The frame of an air gripper with two jaws that slide apart. Sizes in mm: x from the middle along the travel, y back from the jaw guide face, z from the mid-plane.
- Two slides, 32.5 long, reach x = ±38.85 open and meet when closed. Neck 12.1 wide; foot 19.4 wide at y = 4.35 to 8.9. Each brings 14.9 N m pitch.
- Two opposed pistons share a 15.875 bore at y = 19.5, at up to 17.2 bar. Their seals must pass any wall openings uncut.
- Pins of 7.98, moving between x = 16 and 22.35 each side, join slides and pistons to a link 5.6 thick. It turns behind the bore on an 8 mm bush at x = z = 0.
- End caps: #5-40 screws at (y, z) = (13, ±10.6) and (34.3, 0). The front two draw each cap down on its piston's spring. The right cap brings opening air at (27.2, 8.6), for the middle of the bore. The left one brings closing air at (24.3, −10.3), which must go on to the right one at the same y and z.
- Back cover over the link, 53.5 × 28.4 × 2.4, below the host face: #2-56 screws at (x, z) = (23.4, 10.4) and (−23.4, −10.4).
- Two reed switches on the +z face. Their clamps need a dovetail track along x at y = 22, 10.3 wide at its mouth and 2.5 deep, with 60° sides.
- Host at y = 38.1: #6-32 screws at x ±30, z ±7.9; 1/8 in dowels at x ±30.16.
- 600 a year.

Guide, bore and host face must stay true to each other, so they are milled in one block of 6061-T6. A PTFE-impregnated hard coat gives the slides a running surface.

The T-slot has a 12.2 mm neck and lips 4.3 mm thick. Half a slide's length of both lips takes about 690 N at 14.9 N m, which bends them at some 14 MPa.

The bore goes right through, so one reaming and honing pass puts both pistons on one axis. Its thinnest wall is 1 mm, beside the recess that lets in the opening air. At 17.2 bar that sees about 1.72 × 7 / 1 = 12 MPa.

The pin slots are 8.4 mm wide and leave 0.2 mm at each end of the travel, so a pin never acts as the stop. Shallow ramped scallops set the slot edges back from the bore, and the seals pass them uncut.

The link lies in a pocket 5.8 mm deep. Its pivot is a 7.95 mm boss left standing there, which saves a separate pin.

The model, in FreeCAD:

```python
"""Body."""

import math
import FreeCAD as App
import Part
from FreeCAD import Vector

IN = 25.4
# threads: diameter, tap drill
UNC_2 = (0.086 * IN, 1.75)  # #2-56
UNC_5 = (0.125 * IN, 2.55)  # #5-40
UNC_6 = (0.138 * IN, 2.7)  # #6-32
CAP_SCREW_L = 5 / 16 * IN
FRONT_CAP_SCREW_L = 5 / 8 * IN  # still holds by four threads when the spring is slack
DRILL_POINT = 140
LEAD = 0.3  # lead-in on dowel holes, the pivot boss and the T-slot's ends
REAM_SHORT = 0.5  # a blind hole is drilled this much deeper than it is reamed
STROKE = 6.35  # each jaw
SLIDE_L = 32.5
BODY_L, BODY_H, THICK = 2 * (SLIDE_L + STROKE), 38.1, 28.4
END, MID = BODY_L / 2, THICK / 2
NECK_W, LIP_T, SLOT_W, SLOT_FLOOR = 12.2, 4.3, 19.8, 9.1  # T-slot
TRACK_Y, TRACK_W, TRACK_DEPTH, TRACK_ANGLE = 22, 10.3, 2.5, 60  # dovetail sensor track
BORE_D, BORE_Y = 5 / 8 * IN, 19.5
BORE_LEAD, SEAL_LEAD_ANGLE = 0.5, 30  # eases the seals in
PIN_X, PIN_SLOT_W = 16, 8.4  # drive pin when closed, and its slots through both walls
RELIEF_D, RELIEF_OFFSET, RELIEF_FROM, RELIEF_TO = 14, 1.5, 12.1, 25.8  # a shallow scallop at each slot lets the seals pass uncut
RELIEF_LEAD, RELIEF_RISE = 1.1, 0.65  # its ramps
GALLERY_D, GALLERY_DEPTH = 3.4, 39.6
OPEN_GALLERY, CLOSE_GALLERY = (27.2, 8.6), (24.3, -10.3)  # y, z
FEED_D, FEED_W, FEED_OFFSET = 14, 3, (1.5, 3.7)  # eccentric recess from the opening gallery into the middle of the bore
RECESS_L, RECESS_DEPTH = 54, 2.5  # for the back cover
COVER_SEAT = BODY_H - RECESS_DEPTH
POCKET_L, POCKET_W, POCKET_DEPTH, POCKET_R = 53.4, 25.6, 5.8, 3.5  # for the synchroniser
POCKET_CORNER = (10.4, 8.7)  # left standing for the cover screws
POCKET_FLOOR = COVER_SEAT - POCKET_DEPTH
COVER_SCREWS = [(23.4, 10.4), (-23.4, -10.4)]  # x, z
COVER_TAP, COVER_DRILL = 4.9, 5.6
MOUNT_X, MOUNT_Z, MOUNT_TAP, MOUNT_DRILL = 30, 7.9, 6, 7.3
MOUNT_DOWEL_X, MOUNT_DOWEL_DEPTH = 30.16, 4.8
DOWEL_DRILL = 3
DOWEL_TIGHT = 3.165
PIVOT_D, PIVOT_PLAY = 8, 0.05  # the synchroniser's bush turns on a boss left standing in its pocket; the hard coat takes half of the play
CAP_FLANGE = 3.6
CAP_FRONT_SCREWS, CAP_REAR_SCREW = [(13, 10.6), (13, -10.6)], (34.3, 0)  # y, z
CAP_TAP_OVER, CAP_DRILL_OVER = 1, 2  # beyond the screw's tip
CAP_THREADS = [(CAP_FRONT_SCREWS, FRONT_CAP_SCREW_L - CAP_FLANGE), ([CAP_REAR_SCREW], CAP_SCREW_L - CAP_FLANGE)]  # places, and how far their screws go in
TO_X, TO_Y = Vector(1, 0, 0), Vector(0, 1, 0)


def lead_in(point, way, d, depth, angle=45):
    return Part.makeCone(d / 2 + depth * math.tan(math.radians(angle)), d / 2, depth, point, -way)


def hole(point, way, d, depth, lead=0.0):
    """A hole down from a point on a face that looks along way, with a lead-in of that depth."""
    tools = [Part.makeCylinder(d / 2, depth, point, -way)]
    if lead:
        tools.append(lead_in(point, way, d, lead))
    return tools


def duct(point, way, d, depth):
    """A drilled air passage, ending in the drill's point."""
    tip = d / 2 / math.tan(math.radians(DRILL_POINT / 2))
    return hole(point, way, d, depth) + [Part.makeCone(d / 2, 0, tip, point - way * depth, -way)]


def tapped(point, way, thread, depth, drilled):
    d, drill = thread
    return hole(point, way, drill, drilled) + hole(point, way, d, depth)


def reamed(point, way, d, drill, depth):
    return hole(point, way, drill, depth + REAM_SHORT) + hole(point, way, d, depth, LEAD)


def flare(depth):
    """How much wider the track is, a side, so far under its mouth."""
    return depth / math.tan(math.radians(TRACK_ANGLE))


def pocket_outline():
    x, z, (dx, dz) = POCKET_L / 2, POCKET_W / 2, POCKET_CORNER
    half = [(x, -z), (x, z - dz), (x - dx, z)]
    return half + [(-u, -v) for u, v in half]


def prism(points, along):
    return Part.Face(Part.makePolygon(points + points[:1])).extrude(along)


mouth = TRACK_W / 2
root = mouth + flare(TRACK_DEPTH)
profile = [  # y, z
    (0, -MID), (BODY_H, -MID), (BODY_H, MID),
    (TRACK_Y + mouth, MID), (TRACK_Y + root, MID - TRACK_DEPTH),
    (TRACK_Y - root, MID - TRACK_DEPTH), (TRACK_Y - mouth, MID),
    (0, MID), (0, NECK_W / 2), (LIP_T, NECK_W / 2), (LIP_T, SLOT_W / 2), (SLOT_FLOOR, SLOT_W / 2),
    (SLOT_FLOOR, -SLOT_W / 2), (LIP_T, -SLOT_W / 2), (LIP_T, -NECK_W / 2), (0, -NECK_W / 2),
]
body = prism([Vector(-END, y, z) for y, z in profile], TO_X * BODY_L)
ends = [e for e in body.Edges if abs(e.CenterOfMass.x) > END - LEAD]
body = body.makeChamfer(LEAD, [
    e for e in ends
    if LEAD < e.CenterOfMass.y < SLOT_FLOOR + LEAD and abs(e.CenterOfMass.z) < SLOT_W / 2 + LEAD
])  # lead-in for the slides

# cylinder bore with its feed recess and reliefs, and cap threads
cuts = hole(Vector(END, BORE_Y, 0), TO_X, BORE_D, BODY_L)
cuts += hole(Vector(FEED_W / 2, BORE_Y + FEED_OFFSET[0], FEED_OFFSET[1]), TO_X, FEED_D, FEED_W)
for side in (1, -1):
    outward = TO_X * side
    cuts.append(lead_in(Vector(side * END, BORE_Y, 0), outward, BORE_D, BORE_LEAD, SEAL_LEAD_ANGLE))
    for way in (1, -1):
        shallow = RELIEF_OFFSET - RELIEF_RISE
        sections = []
        for x, offset in ((RELIEF_FROM - RELIEF_LEAD, shallow), (RELIEF_FROM, RELIEF_OFFSET), (RELIEF_TO, RELIEF_OFFSET), (RELIEF_TO + RELIEF_LEAD, shallow)):
            circle = Part.Circle(Vector(side * x, BORE_Y + way * offset, 0), TO_X, RELIEF_D / 2)
            sections.append(Part.Wire(circle.toShape()))
        cuts.append(Part.makeLoft(sections, True, True))
    for places, engaged in CAP_THREADS:
        for y, z in places:
            cuts += tapped(Vector(side * END, y, z), outward, UNC_5, engaged + CAP_TAP_OVER, engaged + CAP_DRILL_OVER)

# the closing gallery joins both caps; the opening one ends at the middle of the bore
cuts += hole(Vector(END, *CLOSE_GALLERY), TO_X, GALLERY_D, BODY_L)
cuts += duct(Vector(END, *OPEN_GALLERY), TO_X, GALLERY_D, GALLERY_DEPTH)

# cover recess, synchroniser pocket with its pivot, and drive pin slots
cuts.append(Part.makeBox(RECESS_L, RECESS_DEPTH, THICK, Vector(-RECESS_L / 2, COVER_SEAT, -MID)))

pocket = prism([Vector(x, POCKET_FLOOR, z) for x, z in pocket_outline()], TO_Y * POCKET_DEPTH)
pocket = pocket.makeFillet(POCKET_R, [e for e in pocket.Edges if e.BoundBox.YLength > POCKET_DEPTH / 2])
pivot = Part.makeCylinder((PIVOT_D - PIVOT_PLAY) / 2, POCKET_DEPTH, Vector(0, POCKET_FLOOR, 0), TO_Y)
pivot = pivot.makeChamfer(LEAD, [e for e in pivot.Edges if e.CenterOfMass.y > COVER_SEAT - LEAD])
cuts.append(pocket.cut(pivot))

r, near, far = PIN_SLOT_W / 2, PIN_X, PIN_X + STROKE
a, b = Vector(near, POCKET_FLOOR, -r), Vector(far, POCKET_FLOOR, -r)
c, d = Vector(far, POCKET_FLOOR, r), Vector(near, POCKET_FLOOR, r)
outline = Part.Wire([
    Part.LineSegment(a, b).toShape(),
    Part.Arc(b, Vector(far + r, POCKET_FLOOR, 0), c).toShape(),
    Part.LineSegment(c, d).toShape(),
    Part.Arc(d, Vector(near - r, POCKET_FLOOR, 0), a).toShape(),
])
pin_slot = Part.Face(outline).extrude(TO_Y * (SLOT_FLOOR - POCKET_FLOOR))
cuts += [pin_slot, pin_slot.translated(TO_X * -(2 * PIN_X + STROKE))]

for x, z in COVER_SCREWS:
    cuts += tapped(Vector(x, COVER_SEAT, z), TO_Y, UNC_2, COVER_TAP, COVER_DRILL)

# mounting pads
for x in (MOUNT_X, -MOUNT_X):
    for z in (MOUNT_Z, -MOUNT_Z):
        cuts += tapped(Vector(x, BODY_H, z), TO_Y, UNC_6, MOUNT_TAP, MOUNT_DRILL)
for x in (MOUNT_DOWEL_X, -MOUNT_DOWEL_X):
    cuts += reamed(Vector(x, BODY_H, 0), TO_Y, DOWEL_TIGHT, DOWEL_DRILL, MOUNT_DOWEL_DEPTH)

for tool in cuts:
    body = body.cut(tool)

result = body.removeSplitter()
Part.show(result)
```
